Three cables and an air hose rise through the middle of a robot's swivel and twist by half a turn each way. They need a smooth, upright guide above the turret's deck, which also holds the grommet that turns them.

Take the deck as zero height and the swivel axis as centre. A foot on the deck offers a round socket of 89.2 mm bore from height 8 to 50; its floor has an 80 mm opening for the cables. The grommet fits a bore of 82.5 mm, and the mouth that it sits in must lie at height 640, which gives the cables enough length to twist. The bundle reaches 33 mm from the axis. A motor's flat side stands 55 mm from the axis. Allow 50 N sideways at the mouth from the cables' bow. Clean room, indoors; 200 a year.

Socket and grommet between them ask for a tube just under 89.2 mm outside and 82.5 inside. Stock aluminium tube of 88.9 x 3.18 mm has a bore of 82.54, so it fits both as bought and needs only a saw cut at each end, with the edges deburred to spare the cables and the grommet.

It stands on the socket's floor at height 8 and ends at 640, so it is 632 mm long. The 0.15 mm left all round in the socket takes adhesive over 42 mm of depth, and no screw ends stand inside where cables rub.

The bundle keeps about 8 mm from the wall as it twists, and the outside stays 10.5 mm from the motor. The 50 N at the mouth bends the tube above its socket with 30 N m, under 2 MPa, so strength does not set the wall. 6061-T6 keeps it light, and powder coating gives a surface that can be wiped. The lowest 42 mm is masked from the powder, so that the adhesive keeps its gap and grips bare metal.

The part in FreeCAD (millimetres):

```python
"""Guide tube."""

import FreeCAD as App
import Part
from FreeCAD import Vector

GUIDE_D = 88.9
GUIDE_WALL = 3.18
GUIDE_TOP = 640
GUIDE_FLANGE = 8

base = Vector(0, 0, GUIDE_FLANGE)
length = GUIDE_TOP - GUIDE_FLANGE

outer = Part.makeCylinder(GUIDE_D / 2, length, base)
bore = Part.makeCylinder(GUIDE_D / 2 - GUIDE_WALL, length, base)
tube = outer.cut(bore)

result = tube
Part.show(result)
```
